Background: service staff reach a robot cell through a hinged door in the machine's polished side. Design the door leaf.

1. The opening is 605 wide and 1605 high. Measure from its lower corner on the hinge side.
2. Two concealed hinges are welded to the leaf. Their pins lie 13 in from the opening's edge and 10 behind the outer face, at heights 208 and 1545. The door swings 110°.
3. A bought swing-handle latch snaps into a cut-out 22.4 x 108.4. Its spindle is 554 from the hinge edge at height 843; the cut-out reaches 15.2 above the spindle and 93.2 below it.
4. When shut, the leaf rests on a strip 20 behind the outer face.
5. 20 a year; wiped with alcohol.

A tall leaf must stay flat, hang lightly and shut flush. I fold a pan from 1.5 mm 304 sheet, 599 x 1599, which leaves a 3 mm gap all round. It is polished after the hinges are welded in, so that the weld marks go too.

The flanges are 20 deep. That is the distance to the stop strip, so the leaf rests on its flange and not on the latch. They also stiffen the face, which would flutter as flat sheet.

The leaf weighs about 12 kg. Its weight acts 290 from the pins, and the hinges are 1337 apart, so each is pulled sideways with 118 x 290 / 1337 = 26 N. A thicker sheet would only add load.

The latch opening is cut by the same laser program as the outline, which fixes its place relative to the edges.

CAD program (FreeCAD, mm):

```python
"""Cell door.

The origin is the middle of the outer face, 302.5 from the opening's hinge edge and 802.5 above its foot.
The hinges are on the +X side, Y points up and Z out of the machine.
DOORS gives this opening's limits from the machine's front and from the floor, and the latch's height from the floor; the opening's foot is at 102.
"""

import FreeCAD as App
import Part
from FreeCAD import Vector


def span(size, middle=0):
    return (middle - size / 2, middle + size / 2)


def size_of(limits):
    return limits[1] - limits[0]


def middle(limits):
    return sum(limits) / 2


WIDTH = 2800
DEPTH = 3300
HALF = WIDTH / 2
SPLIT_Y = 2120  # the front and rear modules part here
SKIRT_Z = 105
HEAD_Z = 2140
SKIN = 1.5
PAN = 20
DOOR_GAP = 3
POST = 50
INNER = HALF - POST
CABINET_Y, SERVICE_Y, MULLION_Y = 835, 2915, 1465
REAR_BAY = (2 * INNER - 2 * POST) / 3
BASE_RAILS = {"Front base rail": (75, CABINET_Y - POST / 2), "Cell base rail": (CABINET_Y + POST / 2, SPLIT_Y - POST),
              "Chamber base rail": (SPLIT_Y + POST, SERVICE_Y - POST / 2), "Service base rail": (SERVICE_Y + POST / 2, DEPTH - POST)}
CONSOLE_T = 2
CABINET_BAY, CELL_BAY, CHAMBER_BAY, SERVICE_BAY = (POST + CONSOLE_T, CABINET_Y - POST / 2), *list(BASE_RAILS.values())[1:]
DOOR_FOOT_Z = SKIRT_Z - DOOR_GAP
CABINET_SEAM_Z = 1118
CELL_SEAM_Z = 1707
SERVICE_SEAM_Z = 1445
REAR_SEAM_Z = 540
LATCH_IN = 48
LATCH_L = 118
DOORS = {  # opening, hinge side, height of the latch
    "Upper cabinet door": (CABINET_BAY, (CABINET_SEAM_Z, HEAD_Z), 1, 1670),
    "Lower cabinet door": (CABINET_BAY, (DOOR_FOOT_Z, CABINET_SEAM_Z), 1, 654),
    "Window door": ((CELL_BAY[0], MULLION_Y), (DOOR_FOOT_Z, CELL_SEAM_Z), -1, 945),
    "Cell door": ((MULLION_Y, CELL_BAY[1]), (DOOR_FOOT_Z, CELL_SEAM_Z), 1, 945),
    "Front top door": ((CELL_BAY[0], MULLION_Y), (CELL_SEAM_Z, HEAD_Z), -1, 1965),
    "Rear top door": ((MULLION_Y, CELL_BAY[1]), (CELL_SEAM_Z, HEAD_Z), 1, 1965),
    "Service door": (SERVICE_BAY, (DOOR_FOOT_Z, SERVICE_SEAM_Z), -1, 814),
    "Rear door": (span(REAR_BAY), (REAR_SEAM_Z, HEAD_Z), -1, 1200),
}


def block(xs, ys, zs, r):
    """A box between limits, its edges along Z rounded."""
    box = Part.makeBox(size_of(xs), size_of(ys), size_of(zs), Vector(xs[0], ys[0], zs[0]))
    return box.makeFillet(r, [e for e in box.Edges if e.BoundBox.ZLength > 0.01])


def folded(size, depth, t, length):
    """Sheet bent into a channel along Y, its web on z = 0; the inside radius is one thickness."""
    x, y = size / 2, -length / 2
    outside = [Vector(x, y, -depth), Vector(x, y, 0), Vector(-x, y, 0), Vector(-x, y, -depth)]
    inside = [Vector(-x + t, y, -depth), Vector(-x + t, y, -t), Vector(x - t, y, -t), Vector(x - t, y, -depth)]
    profile = Part.Face(Part.makePolygon(outside + inside + outside[:1]))
    sheet = profile.extrude(Vector(0, length, 0))
    for z, radius in ((-t, t), (0, 2 * t)):
        corners = [e for e in sheet.Edges
                   if abs(e.CenterOfMass.y) < 0.01 and abs(e.CenterOfMass.z - z) < 0.01]
        sheet = sheet.makeFillet(radius, corners)
    return sheet


def pan(width, height, depth=PAN, sheet=SKIN):
    """A skin panel: face on z = 0, four flanges folded back, corners relieved."""
    sides = folded(width, depth, sheet, height - 4 * sheet)
    ends = folded(height, depth, sheet, width - 4 * sheet).rotated(Vector(0, 0, 0), Vector(0, 0, 1), 90)
    return sides.fuse(ends).removeSplitter()


def latch_cutout(x, y):
    return block(span(22.4, x), (y - LATCH_L + 24.8, y + 15.2), (-SKIN, 0), 3)


name = "Cell door"

along, up, hinge_side, latch_z = DOORS[name]
width = size_of(along) - 2 * DOOR_GAP
leaf = pan(width, size_of(up) - 2 * DOOR_GAP)
leaf = leaf.cut(latch_cutout(-hinge_side * (width / 2 - LATCH_IN), latch_z - middle(up)))

result = leaf
Part.show(result)
```
